Two of these, one on each side of a plate grab, make its jaws open and close together. The jaws' shafts are 270 mm apart; with the jaws shut, the link's 30 mm pins lie 31 mm inward and 102 mm above the front shaft, and 102 mm inward and 29 mm below the rear one. Each pin measures 30.07 mm where the link grips it. The pins turn in the jaws' lever plates, whose outer faces are 101.8 mm from the grab's middle, and the link has to hold them from outside, short of the jaws' arms at 151 mm. An off-centre load pulls or pushes with about 10 kN; grit and knocks are normal, and the yearly need is 120.

The pins' places fix the distance between centres: √(137² + 131²) = 189.55 mm. It decides how well the jaws keep in step, so both seats are bored in one set-up after the outline has been cut by laser.

The link is a straight bar with 30 mm radii at its ends. Beside each pin 30 mm of width remains, so 10,000 / (30 × 15.88) = 21 MPa. Pull alone would allow a much thinner plate. The pins, however, stick out of one side only, and their tilting load has to be held by a press fit. The 15.88 mm thickness gives that fit its length.

Wear steel keeps the seats tight under knocks. Each seat has a 1 mm chamfer on one face, from which the pin is pressed in. The link ends about 33 mm short of the arms.

The part in build123d (millimetres):

```python
"""Timing link: origin at the front pin's centre, on the face toward the lever plates; X toward the rear pin, Z outward."""

from math import asin, atan2, cos, hypot, sin
from build123d import *

T16 = 15.88
LEAD = 1
PIVOT_Y = 135
FRONT_LINK_PIN = (-31, 102)
REAR_LINK_PIN = (-102, -29)  # keeps the jaws within 0.4 degrees of each other
LINK_PIN_D = 30
LINK_R = 30
LINK_SPAN = (2 * PIVOT_Y + FRONT_LINK_PIN[0] + REAR_LINK_PIN[0], FRONT_LINK_PIN[1] - REAR_LINK_PIN[1])
LINK_L = hypot(*LINK_SPAN)


def belt(*wheels):
    """An outline like a belt, anticlockwise round (x, y, radius): a hollow for a negative radius, a corner for none."""
    wheels = [(Vector(w[0], w[1]), w[2] if len(w) > 2 else 0) for w in wheels]
    runs = []
    for (a, ra), (b, rb) in zip(wheels, wheels[1:] + wheels[:1]):
        heading = atan2((b - a).Y, (b - a).X) + asin((ra - rb) / (b - a).length)
        out = Vector(sin(heading), -cos(heading))
        runs.append((a + out * ra, b + out * rb, Vector(cos(heading), sin(heading))))
    edges = []
    for (start, end, way), (onward, _, _) in zip(runs, runs[1:] + runs[:1]):
        edges.append(Edge.make_line(start, end))
        if (onward - end).length > 1e-6:
            edges.append(Edge.make_tangent_arc(end, way, onward))
    return Face(Wire(edges))


def seat(d, z, *places):
    """A bored hole with its lead-in at height z."""
    with Locations(*[(*p, z) for p in places]):
        CounterSinkHole(d / 2, d / 2 + LEAD, counter_sink_angle=90)


with BuildPart() as link:
    extrude(belt((0, 0, LINK_R), (LINK_L, 0, LINK_R)), T16)
    seat(LINK_PIN_D, T16, (0, 0), (LINK_L, 0))

result = link.part
```
